- Tells a prosthetic knee's controller how far the knee is bent, by carrying a magnet past a sensor.
- Heights are from the knee axis, downward.
- Cam: a curve of about 23 mm radius on the knee head. It touches the follower's tip at 19.8 mm with the leg straight, and pushes it down nearly 8 mm by full bend.
- Channel: 6.16 mm wide at its open side, 6.09 mm at its floor, and 3.16 mm deep, from 35.5 to 63.3 mm. Its upper end narrows to a 4.16 mm slot, 4.09 mm at the floor. A glued lid closes the open side.
- A 3 mm coil spring in the channel pushes up from below with 1 to 3 N.
- Magnet: 4 mm across, 2 mm thick, facing the sensor, which lies behind the channel's floor; centre 26 mm below the tip.
- Open to rain and dust; no lubrication.
- Must stay in the channel when the knee head is removed.
- 5,000 a year.

It slides dry and wet with 0.08 mm on each side at the channel's open side and 0.05 mm at its floor, so it must neither swell nor stick. Acetal takes up almost no water and runs well unlubricated, and a flat piece like this moulds in a plain two-part tool.

The body is 6 mm wide, 3 mm thick and 18 mm long, three times its width, which keeps it from jamming in the channel. A 4 mm feeler reaches 17 mm further, through the slot to the cam. The step between the two widths is too broad for the slot, so the spring can't throw the slider out when the head is away.

The feeler ends in a 2 mm radius, which follows the cam's changing slope. The magnet presses into a 3.9 mm pocket, 2 mm deep, and sits flush. With straight sides, the walls beside it would be 1.05 mm thick, and the 0.1 mm of grip would push them out by up to about 0.04 mm a side, where the channel leaves 0.05 mm. The 0.01 mm left would be less than a mould's scatter, so the slider could stick and give the controller a false knee angle. So each side of the body has a relief 0.1 mm deep and 8 mm long, centred on the magnet. The walls there are 0.95 mm thick and still bulge by about 0.04 mm, which leaves 0.11 mm; the 5 mm at each end of the body guide it. The gate is on the feeler's side near its end, which never enters the channel, so its mark can't scrape.

The part in CadQuery (millimetres):

```python
"""Angle slider. y runs up from its foot, which is 54.8 mm below the knee axis with the leg straight; +z faces the sensor."""

import cadquery as cq

SLIDER_W = 6
SLIDER_T = 3
SLIDER_L = 35
FEELER_W = 4
FEELER_L = 17
SLIDER_MAGNET = 26
MAGNET_D = 4
MAGNET_T = 2
MAGNET_GRIP = 0.1
RELIEF_DEPTH = 0.1  # in each side of the body, where the magnet's grip pushes the wall out
RELIEF_L = 8

body = cq.Workplane("XY").box(SLIDER_W, SLIDER_L - FEELER_L, SLIDER_T, centered=(True, False, False))
feeler = cq.Workplane("XY").center(0, SLIDER_L / 2).slot2D(SLIDER_L, FEELER_W, 90).extrude(SLIDER_T)
reliefs = (
    cq.Workplane("XY")
    .pushPoints([(s * SLIDER_W / 2, SLIDER_L - SLIDER_MAGNET) for s in (1, -1)])
    .rect(2 * RELIEF_DEPTH, RELIEF_L)
    .extrude(SLIDER_T)
)

slider = (
    body.union(feeler)
    .cut(reliefs)
    .faces(">Z")
    .workplane(origin=(0, SLIDER_L - SLIDER_MAGNET, SLIDER_T))
    .hole(MAGNET_D - MAGNET_GRIP, MAGNET_T)
)

result = slider
```
